On the right fin of a survey drone, one moving surface steers in both pitch and yaw. Positions run along its hinge axis, from the upper end (0) to the foot (285 mm).

- Complete the fin's symmetric section. The outer face is 2 mm above the axis, and the inner one about 5.4 mm below it at the top and 8.1 mm at the foot. The trailing edge is 27 mm aft at the top and 38 mm at the foot.
- Swing 25° each way; the fin's edge is 2.3 mm ahead of the axis.
- Hang on three flat hinges at 25, 135 and 240 mm, with leaves 12 × 12 × 1.3 mm sloping 5.5° and 3 mm barrels. The fin is nylon and expands at the same rate.
- Take a horn at 256 mm, with an M2 screw 8 mm aft of the axis and its seat 12 mm below it. Air load brings 0.1 N m.
- Keep it light, since it sits far behind the balance point.
- 100 a year; the maker prints nylon powder.

Mass this far aft has to be balanced in the nose, so the surface is a hollow PA12 print with 1 mm walls. It stays solid only around the hinge leaves, at the horn's post, along the front and over the last 9 mm to the trailing edge, where the hollow would get too thin.

Both ends are closed for stiffness. That would trap powder, so a 4.2 mm hole in the foot end lets it out.

The front has a 3.8 mm round nose on the axis and a face that slopes back 18° below it. The nose keeps 0.4 mm to the fin's edge at every angle. The least gap is at its two ends, about 0.26 mm, because the fin's opening ends only 1 mm farther out and has corners of 1.6 mm radius. At the foot, where the section is deepest, a 25° swing leaves about 1.3 mm between the lower corner of the sloping face and that edge.

Since fin and surface expand together, no hinge has to slide. All three barrels get the same close cut-out, 12.6 mm wide.

The horn's seat lies below the thin section, so a 7 mm post runs through the surface and stands out of its inner face. The M2 screw clamps against this post and not against the hollow skin.

CAD program (FreeCAD, mm):

```python
"""Right ruddervator. The origin is the upper end of the hinge axis, Y runs aft and Z toward the outer face.

The finished part is mirrored: positions along the hinge count toward -X, and the foot is at X = -285.
"""

import math
import FreeCAD as App
import Part
from FreeCAD import Vector

BOND = 0.15
SEAM = 0.3  # gap between pieces that come apart
FAR = 4000  # reach of a cutting body
X = Vector(1, 0, 0)
Z = Vector(0, 0, 1)
CAMBER = 0.16  # of the thickness
TRAILING = 1.0  # thickness of the trailing edges
FIN_SPAN = 328
FIN_ROWS = [(0, 888, 978, 11), (FIN_SPAN, 786, 917, 16)]
PRINT_WALL = 1.0
CLEAR = {2: 2.4, 3: 3.4, 4: 4.5, 5: 5.5}
RUDDER_HINGE = ((16, 948), (294, 885))
KNUCKLE_R = 2
BEVEL = 18
HINGE_W = 12
LEAF_L = 12
LEAF_T = 1.3
BARREL_D = 3
RUDDER_LEAVES = ((25, 135, 240), 5.5)
HINGE_FLOAT = 1.8  # end play each way of a hinge that slides; none does here
RUDDER_FLOATS = (False,) * 3
RUDDER_HORN = 256
HORN_SCREW_Y = 8
HORN_TOP = 1.2
HORN_SEAT = -12


def between(rows, at):
    """The sizes at a station on the straight line through two rows."""
    a, b = rows
    return [p + (q - p) * (at - a[0]) / (b[0] - a[0]) for p, q in zip(a[1:], b[1:])]


def foil_z(s, side, thick, camber=CAMBER):
    """Height of the upper (1) or lower (-1) surface of a NACA four-digit section at the share s of its chord."""
    half = 5 * thick * (0.2969 * math.sqrt(s) - 0.126 * s - 0.3516 * s ** 2 + 0.2843 * s ** 3 - 0.1036 * s ** 4) + s * TRAILING / 2
    return camber * thick * (1 - ((s - 0.4) / (0.4 if s < 0.4 else 0.6)) ** 2) + side * half


def foil_points(lead, trail, thick, side, wall=0.0, upto=1.0, camber=CAMBER):
    """(y, z) along one surface from the leading edge aft, one wall under it."""
    spot = lambda s: Vector(lead + s * (trail - lead), foil_z(s, side, thick, camber), 0)
    points = [(lead + wall, 0.0)]
    for k in range(1, 19):
        s = upto * (1 - math.cos(math.pi * k / 36))
        way = (spot(s + 1e-4) - spot(s - 1e-4)).normalize()
        points.append((spot(s).x + side * wall * way.y, spot(s).y - side * wall * way.x))
    return points


def foil_curve(x, points):
    curve = Part.BSplineCurve()
    curve.interpolate(Points=[Vector(x, y, z) for y, z in points], Parameters=[float(k) for k in range(len(points))])
    return curve.toShape()


def foil(x, lead, trail, thick, wall=0.0, camber=CAMBER):
    """A whole section; with a wall, the room inside, which stops where it gets too thin."""
    upto = 1 - (2 * wall + 0.6) / (2.3 * thick) if wall > 0 else 1
    upper, lower = (foil_points(lead, trail, thick, side, wall, upto, camber) for side in (1, -1))
    end = Part.LineSegment(Vector(x, *upper[-1]), Vector(x, *lower[-1])).toShape()
    return Part.Wire([foil_curve(x, upper), end, foil_curve(x, lower[::-1])])


def fin_z(x, y):
    lead, trail, thick = between(FIN_ROWS, x)
    return foil_z((y - lead) / (trail - lead), 1, thick, 0)


def panel(rows, x0, x1, wall=0.0, camber=CAMBER):
    """A straight-tapered length of wing or fin."""
    return Part.makeLoft([foil(x, *between(rows, x), wall, camber) for x in (x0, x1)], True, False)


def hinge_frames(ends, height):
    """A hinge line close under the upper surface: its frame and its length."""
    a, b = (Vector(x, y, height(x, y) - KNUCKLE_R) for x, y in ends)
    along = (b - a).normalize()
    up = (Z - along * along.z).normalize()
    return App.Placement(a, App.Rotation(along, up.cross(along), up, "XZY")), (b - a).Length


RUDDER, RUDDER_L = hinge_frames(RUDDER_HINGE, fin_z)


def slab(x=(-FAR, FAR), y=(-FAR, FAR), z=(-FAR, FAR)):
    """A box between limits; one number stands for plus and minus."""
    spans = [sorted(s) if isinstance(s, tuple) else (-s, s) for s in (x, y, z)]
    return Part.makeBox(*(b - a for a, b in spans), Vector(*(a for a, _ in spans)))


def rod(d, start, end, at=(0, 0, 0), along=Z):
    """A cylinder on the line through a point, between two distances from it."""
    return Part.makeCylinder(d / 2, abs(end - start), Vector(*at) + along * min(start, end), along)


def placed(shape, place):
    return shape.transformed(place.toMatrix())


def leaf_frames(leaves):
    """Each flat hinge of a surface, in the hinge's frame; its leaves lie along the skin."""
    places, slope = leaves
    return [App.Placement(Vector(x, 0, 0), App.Rotation(X, -slope)) for x in places]


def leaf_slot(way):
    """Room for the fixed (-1) or moving (1) leaf and its glue."""
    return slab(HINGE_W / 2 + BOND, (0, way * (LEAF_L + 1)), LEAF_T / 2 + BOND)


def control_surface(outer, inner, length, horn, leaves, floats):
    """The part of a panel behind its hinge, in the hinge's frame: hollow, with a knuckle, a bevel below it, a post for the horn and slots for the hinges."""
    reach, frames = 30 * math.tan(math.radians(BEVEL)), leaf_frames(leaves)
    room = slab((1.5, length - 1.5), (5, 90), 40)
    for leaf in frames:
        room = room.cut(slab(HINGE_W / 2 + 2, LEAF_L - 1, 50).translated(leaf.Base))
    profile = [(0, 0), (reach, -30), (90, -30), (90, 10), (0, 10), (0, 0)]
    surface = Part.Face(Part.makePolygon([Vector(0, y, z) for y, z in profile])).extrude(X * length)
    surface = surface.common(outer)
    surface = surface.cut(inner.common(room))
    surface = surface.fuse([rod(2 * KNUCKLE_R - 0.2, 0, length, along=X), rod(7, HORN_SEAT, HORN_TOP, (horn, HORN_SCREW_Y, 0))]).removeSplitter()
    surface = surface.cut([rod(CLEAR[2], -20, 5, (horn, HORN_SCREW_Y, 0)), rod(6, HORN_TOP, 5, (horn, HORN_SCREW_Y, 0))])
    for leaf, floating in zip(frames, floats):
        barrel = slab(HINGE_W / 2 + SEAM + floating * HINGE_FLOAT, (-5, BARREL_D / 2 + SEAM), 4)
        surface = surface.cut([placed(barrel, leaf), placed(leaf_slot(1), leaf)])
    return surface


def make_left_ruddervator():
    outer, inner = (placed(panel(FIN_ROWS, 0, FIN_SPAN, wall, 0), RUDDER.inverse()) for wall in (0, PRINT_WALL))
    piece = control_surface(outer, inner, RUDDER_L, RUDDER_HORN, RUDDER_LEAVES, RUDDER_FLOATS)
    piece = piece.cut(rod(4.2, RUDDER_L - 3, RUDDER_L + 1, (0, 9, -3.3), X))  # lets the powder out
    return piece.removeSplitter()


left = make_left_ruddervator()

result = left.mirror(Vector(0, 0, 0), X)
Part.show(result)
```
